This cover closes a mini servo's gear room, holds the servo to its panel and steadies three shafts. Origin: case centre on the joint with the case below, z up. The outline there is 28.8 x 13.8 mm; lips 11.6 x 21.9 x 0.8 rise inside it, and stop lugs reach z 2.9 at x ±5.55.

- Panel: top face at z 0, M3 screws at y ±17.5, heads up to 6.
- Output, y 8.5: bearing 6 x 10 x 2.5 from z 6.4, up to 100 N; gear 9.7 across below it; the 5.9 shaft ends at z 14.6, with a horn on its last 2.8.
- Fixed pins: 1.2 at y 2.35 up to z 9.4, 65 N; 1.0 at y −2.9 up to z 7.5, 20 N. Both loads act mainly across the case. Gears on them, up to 8.5 across, end at z 6.25.
- Case screws: 1.4, up to z 4.6, at x ±5.25, y ±12.75.
- Label: 9.2 x 5.7, stuck on top at y −4.7, z 9.1.

Pin spacing differs by ±0.1 between case and cover. Dry use; 200,000 a year.

Three shafts and the panel all pull on this piece, so it is moulded in PA6-GF30, with side walls of 1 mm.

The bearing presses into a 9.96 mm seat. A relief 8.4 across behind it lets the cover touch the outer ring only, and the shaft leaves through a 6.2 hole. The 1.2 pin gets a round hole of 1.21. A second round hole would bind when the pins' spacing is off, so the 1.0 pin gets a slot, 1.01 x 1.16, along the case: its sides still take the load, which acts mainly across. It allows ±0.08, so in the worst pairs the pin leans the last 0.02. Posts come down to z 6.4 and leave the gears 0.15 of float.

The tabs are 2.4 thick with two gussets each. The 4.2 holes run out to the tips as 3.1 slots. The case screws cut their own thread in 1.2 mm pilots, 5.6 deep, so no nuts or inserts are needed.

The model, in FreeCAD:

```python
"""Top cover. z runs up from the servo's underside, so the joint with the case lies at z 19.6."""

import math
import FreeCAD as App
import Part
from FreeCAD import Vector

width, length, height = 13.8, 28.8, 30.2
corner_r, draft, cover_side_draft = 0.8, 0.5, 1.5
upper_seam = 19.6
wall = 1.0
inside_r = 0.3
screw_x, screw_y, post_r = 5.25, 12.75, 1.6  # corner posts round the case screws
screw_clear_d, screw_pilot_d, screw_pilot_depth = 1.55, 1.2, 5.6
tab_w, tab_t, tab_span, tab_r, tab_edge_r = 13.2, 2.4, 39.6, 2.0, 0.2
mount_pitch, mount_d, mount_slot, scallop_r, scallop_edge_r = 35.0, 4.2, 3.1, 3.7, 0.3
gusset_x, gusset_t, gusset_l, gusset_h = 6.05, 0.8, 1.8, 2.0
shoulder_z, shoulder_r, nose_z, tail_z, tail_y = 27.8, 0.5, 27.3, 26.2, 11.0
roof_w, roof_z, roof_r, ramp_y, ramp_angle = 11.8, 29.3, 0.45, 4.0, 40
pad_w, pad_z, pad_end_y, pad_bevel, pad_r = 9.9, 28.7, -7.8, 0.8, 0.6
output_boss_d, gear_boss_d, pin_boss_d, boss_edge_r = 9.0, 7.0, 2.6, 0.2
dimple_d, dimple_depth, pip_d, blend_r = 1.3, 0.15, 0.5, 0.15
tail_wall, nose_wall, roof_t = 0.8, 1.45, 0.9
shaft_hole_d = 6.2
ring_relief_d = 8.4
ring_relief = 0.15
pin_centres = 5.25
output_centres = 6.15
output_y = 8.5
long_pin_y = output_y - output_centres
short_pin_y = long_pin_y - pin_centres
deck_z = 17.9
deck_t = 0.8
deck_gap = 0.15
gear_gap = 0.25
first_wheel_t, second_wheel_t, third_wheel_t, fourth_wheel_t, output_gear_t = 1.1, 0.6, 0.8, 1.2, 3.0
first_z = deck_z + deck_gap
second_z = first_z + first_wheel_t + gear_gap
third_z = second_z + second_wheel_t + gear_gap
fourth_z = third_z + third_wheel_t + gear_gap
output_gear_z = fourth_z + fourth_wheel_t + gear_gap
output_gear_top = output_gear_z + output_gear_t
post_z = output_gear_top + gear_gap  # underside of the cover's pin posts
long_pin_d, short_pin_d, pin_post_d = 1.2, 1.0, 2.8  # the thinner pin rubs less under the first and third gear
pin_play = 0.01
long_bore, short_bore = long_pin_d + pin_play, short_pin_d + pin_play
pin_slot = 0.15  # the short pin's hole in the cover is a slot, that much longer than wide: the pins' distance scatters between the two mouldings
long_pin_z, long_pin_l, short_pin_l, pin_head_room = 17.0, 12, 10, 0.2
upper_bearing_outside, upper_bearing_width = 10, 2.5
upper_bearing_z = 26.0
seat_fit = 0.04
lead_in = 0.2
motor_z = deck_z - deck_t
UP = Vector(0, 0, 1)
screws = [(sx * screw_x, sy * screw_y) for sy in (1, -1) for sx in (1, -1)]


def slope(angle):
    return math.tan(math.radians(angle))


def inset_at(z):
    """The case is widest at the upper seam and narrows by its draft."""
    return abs(z - upper_seam) * slope(draft)


def prism_x(points, thickness, x=0):
    """A profile of (y, z) points, extruded evenly to both sides of x."""
    corners = [Vector(x - thickness / 2, y, z) for y, z in points]
    return Part.Face(Part.makePolygon(corners + corners[:1])).extrude(Vector(thickness, 0, 0))


def prism_y(points, thickness):
    """A profile of (x, z) points, extruded evenly to both sides of y 0."""
    corners = [Vector(x, -thickness / 2, z) for x, z in points]
    return Part.Face(Part.makePolygon(corners + corners[:1])).extrude(Vector(0, thickness, 0))


def rounded_outline(x, y, z, w, l, r):
    """A rectangle with round corners, centred on x, y."""
    a, b = w / 2, l / 2

    def line(x1, y1, x2, y2):
        return Part.makeLine(Vector(x + x1, y + y1, z), Vector(x + x2, y + y2, z))

    def corner(cx, cy, start):
        return Part.makeCircle(r, Vector(x + cx, y + cy, z), UP, start, start + 90)

    return Part.Wire([
        line(a, -b + r, a, b - r), corner(a - r, b - r, 0),
        line(a - r, b, -a + r, b), corner(-a + r, b - r, 90),
        line(-a, b - r, -a, -b + r), corner(-a + r, -b + r, 180),
        line(-a + r, -b, a - r, -b), corner(a - r, -b + r, 270),
    ])


def drafted_block(x, y, z, w, l, r, h):
    """A block with round corners that narrows by the draft from z to z + h."""
    d = abs(h) * slope(draft)
    return Part.makeLoft([rounded_outline(x, y, z, w, l, r), rounded_outline(x, y, z + h, w - 2 * d, l - 2 * d, r - d)], True, True)


def corner_blocks(z, r, h):
    """Four blocks that reach from r inside the screws out past the corners."""
    size = 8
    x, y = screw_x - r + size / 2, screw_y - r + size / 2
    return [drafted_block(sx * x, sy * y, z, size, size, r, h) for sx in (1, -1) for sy in (1, -1)]


def cover_shell():
    """The top cover's body, with shoulders that fall to both ends."""
    rise = shoulder_z - upper_seam
    side_in = rise * slope(cover_side_draft)
    shell = prism_x([(-length / 2, upper_seam), (length / 2, upper_seam), (length / 2 - inset_at(tail_z), tail_z), (tail_y, shoulder_z),
                     (pad_end_y - pad_bevel - 0.1, shoulder_z), (-length / 2 + inset_at(nose_z), nose_z)], 2 * width)
    shell = shell.common(prism_y([(-width / 2, upper_seam), (width / 2, upper_seam), (width / 2 - 2 * side_in, shoulder_z + rise),
                                  (-width / 2 + 2 * side_in, shoulder_z + rise)], 2 * length))
    shell = shell.makeFillet(corner_r, [e for e in shell.Edges if e.BoundBox.ZLength > rise / 2])
    return shell.makeFillet(shoulder_r, [e for e in shell.Edges if e.BoundBox.ZMin > tail_z - 0.1
                                         and (abs(e.CenterOfMass.x) > 1 or abs(e.CenterOfMass.y) > screw_y)])


def cover_roof():
    """The high roof over the upper bearing, with its ramp."""
    foot_z = tail_z - 1
    foot_y, end_y = ramp_y - (roof_z - foot_z) / slope(ramp_angle), length / 2 - inset_at(foot_z)
    roof = drafted_block(0, 0, foot_z, roof_w, 2 * end_y, roof_r + 0.15, roof_z - foot_z)
    roof = roof.common(prism_x([(foot_y, foot_z), (length, foot_z), (length, roof_z), (ramp_y, roof_z)], 2 * width))
    return roof.makeFillet(roof_r, [e for e in roof.Edges if e.BoundBox.ZMax > roof_z - 0.1 and e.BoundBox.YLength > 0.3
                                    or e.BoundBox.ZMin > roof_z - 0.1 and e.CenterOfMass.y > output_y])


def cover_pad():
    """The raised pad that carries the label."""
    foot_y = pad_end_y - pad_bevel
    pad = prism_x([(foot_y, nose_z), (ramp_y, nose_z), (ramp_y, pad_z), (pad_end_y, pad_z), (foot_y, shoulder_z)], pad_w)
    pad = pad.makeFillet(pad_r / 2, [e for e in pad.Edges if e.CenterOfMass.y < pad_end_y - 0.1 and e.BoundBox.ZLength > 0.1])
    return pad.makeFillet(boss_edge_r, [e for e in pad.Edges if e.BoundBox.ZMin > pad_z - 0.01 and e.CenterOfMass.y < 0])


def round_boss(y, d, top, edge_r):
    h = top - shoulder_z
    boss = Part.makeCone(d / 2, d / 2 - h * slope(draft), h, Vector(0, y, shoulder_z))
    return boss.makeFillet(edge_r, [e for e in boss.Edges if e.BoundBox.ZMin > top - 0.01])


def cover_tabs():
    """Both mounting tabs with their slotted holes."""
    tabs = drafted_block(0, 0, upper_seam, tab_w, tab_span, tab_r, tab_t)
    half = mount_slot / 2
    slot_y = mount_pitch / 2 + math.sqrt((mount_d / 2) ** 2 - half ** 2)
    for side in (1, -1):
        left, right = Vector(-half, side * slot_y, upper_seam), Vector(half, side * slot_y, upper_seam)
        arc = Part.Arc(right, Vector(0, side * (mount_pitch - mount_d) / 2, upper_seam), left).toShape()
        sides = Part.makePolygon([left, Vector(-half, side * tab_span, upper_seam), Vector(half, side * tab_span, upper_seam), right])
        tabs = tabs.cut(Part.Face(Part.Wire([arc] + sides.Edges)).extrude(Vector(0, 0, tab_t)))
    return tabs.makeFillet(tab_edge_r, [e for e in tabs.Edges if e.BoundBox.ZMin > upper_seam + tab_t - 0.01])


def cover_room():
    """The gear room under the top cover"""
    half_w, nose_y, tail_in_y = width / 2 - wall, nose_wall - length / 2, length / 2 - tail_wall
    ceiling_z, seat_ring_d = shoulder_z - wall, upper_bearing_outside + 2 * roof_t
    side_in = (ceiling_z - upper_seam) * slope(cover_side_draft)
    room = prism_x([(nose_y, upper_seam), (tail_in_y, upper_seam), (tail_in_y - inset_at(upper_bearing_z), upper_bearing_z), (output_y, upper_bearing_z),
                    (output_y - 0.1, ceiling_z), (pad_end_y, ceiling_z), (nose_y + inset_at(nose_z - wall), nose_z - wall)], 2 * width)
    room = room.common(prism_y([(-half_w, upper_seam), (half_w, upper_seam), (half_w - side_in, ceiling_z), (-half_w + side_in, ceiling_z)], 2 * length))
    room = room.makeFillet(inside_r, [e for e in room.Edges if e.BoundBox.ZMin > nose_z - wall - 0.1 and e.CenterOfMass.y < ramp_y
                                      and (abs(e.CenterOfMass.x) > 1 or e.CenterOfMass.y < pad_end_y - 1)])
    room = room.fuse(drafted_block(0, (pad_end_y + 0.5 + ramp_y + 1) / 2, ceiling_z, pad_w - 2 * wall, ramp_y + 0.5 - pad_end_y, pad_r,
                                   pad_z - shoulder_z)).removeSplitter()
    room = room.makeFillet(inside_r, [e for e in room.Edges if e.BoundBox.ZMin > pad_z - wall - 0.01])
    for block in corner_blocks(ceiling_z, post_r + 0.02, upper_seam - ceiling_z):
        room = room.cut(block)
    room = room.cut(Part.makeCylinder(seat_ring_d / 2, pad_z - upper_bearing_z, Vector(0, output_y, upper_bearing_z)))
    for y in (long_pin_y, short_pin_y):
        room = room.cut(Part.makeCylinder(pin_post_d / 2, pad_z - post_z, Vector(0, y, post_z)))
    return room.removeSplitter()


def countersunk_hole(x, y, z, r, sink_r, depth):
    """A hole that goes up from z, with a 60 degree countersink at its mouth."""
    mouth = Vector(x, y, z)
    return Part.makeCylinder(r, depth, mouth).fuse(Part.makeCone(sink_r, 0, sink_r / slope(30), mouth))


def slot_outline(z, d):
    """The short pin's slot, d wide."""
    r, y1, y2 = d / 2, short_pin_y - pin_slot / 2, short_pin_y + pin_slot / 2
    return Part.Wire([
        Part.makeLine(Vector(r, y1, z), Vector(r, y2, z)),
        Part.makeCircle(r, Vector(0, y2, z), UP, 0, 180),
        Part.makeLine(Vector(-r, y2, z), Vector(-r, y1, z)),
        Part.makeCircle(r, Vector(0, y1, z), UP, 180, 360),
    ])


tab_top, wall_y, seat_r = upper_seam + tab_t, length / 2 - corner_r, (upper_bearing_outside - seat_fit) / 2

cover = cover_shell().fuse([cover_roof(), cover_pad()]).removeSplitter()
cover = cover.fuse(round_boss(long_pin_y, gear_boss_d, roof_z, boss_edge_r / 2)).removeSplitter()
cover = cover.fuse(round_boss(output_y, output_boss_d, height, boss_edge_r)).removeSplitter()
cover = cover.fuse(round_boss(long_pin_y, pin_boss_d, height, boss_edge_r)).removeSplitter()
feet = [e for e in cover.Edges if abs(e.CenterOfMass.z - roof_z) < 0.01 and isinstance(e.Curve, Part.Circle)]
cover = cover.makeFillet(blend_r, [e for e in feet if min(abs(2 * e.Curve.Radius - d) for d in (output_boss_d, pin_boss_d)) < 0.1])

dimple_base = Vector(0, long_pin_y, height - dimple_depth)
dimple = Part.makeCylinder(dimple_d / 2, dimple_depth, dimple_base).cut(Part.makeCylinder(pip_d / 2, dimple_depth, dimple_base))
cover = cover.cut(dimple)

# the scallop gives the mounting screw's head more room
scallop_h = roof_z - tab_top
cover = cover.cut(Part.makeCone(scallop_r - scallop_h * slope(draft), scallop_r, scallop_h, Vector(0, -mount_pitch / 2, tab_top)))
rim = [e for e in cover.Edges if e.BoundBox.ZMax > tab_top + 0.1
       and all(math.hypot(v.X, v.Y + mount_pitch / 2) < scallop_r + 0.01 for v in e.Vertexes)]
cover = cover.makeFillet(scallop_edge_r, rim)

cover = cover.fuse(cover_tabs()).removeSplitter()
gussets = []
for x in (gusset_x, -gusset_x):
    for side in (1, -1):
        gussets.append(prism_x([(side * wall_y, tab_top), (side * (length / 2 + gusset_l), tab_top),
                                (side * wall_y, tab_top + gusset_h * (1 + corner_r / gusset_l))], gusset_t, x))
cover = cover.fuse(gussets).removeSplitter()
roots = [e for e in cover.Edges if abs(e.CenterOfMass.z - tab_top) < 0.01
         and abs(e.CenterOfMass.y) < length / 2 and abs(e.CenterOfMass.x) < gusset_x - gusset_t]
cover = cover.makeFillet(blend_r, roots)
cover = cover.cut(cover_room())

# bearing seat with its lead-in
seat = Vector(0, output_y, upper_bearing_z)
cover = cover.cut(Part.makeCylinder(seat_r, 2 * upper_bearing_width, seat - Vector(0, 0, upper_bearing_width)))
seat_lead_in = Part.makeCone(seat_r + lead_in, seat_r, 2 * lead_in, seat, UP, 300)
seat_lead_in.rotate(seat, UP, 120)
cover = cover.cut(seat_lead_in)
cover = cover.cut(Part.makeCylinder(ring_relief_d / 2, upper_bearing_width + ring_relief, seat))
cover = cover.cut(Part.makeCylinder(shaft_hole_d / 2, height, seat))

cover = cover.cut(countersunk_hole(0, long_pin_y, post_z, long_bore / 2, long_pin_d / 2 + lead_in,
                                   long_pin_z + long_pin_l + pin_head_room - post_z))

# the slot lies along the line of centres; its sides take the teeth's driving force
cover = cover.cut(Part.Face(slot_outline(post_z, short_bore)).extrude(Vector(0, 0, motor_z + short_pin_l + pin_head_room - post_z)))
# its lead-in
cover = cover.cut(Part.makeLoft([slot_outline(post_z, short_bore + 2 * lead_in), slot_outline(post_z + lead_in / slope(30), short_bore)], True, True))

for x, y in screws:
    cover = cover.cut(countersunk_hole(x, y, upper_seam, screw_pilot_d / 2, screw_clear_d / 2, screw_pilot_depth))

result = cover.removeSplitter()
Part.show(result)
```
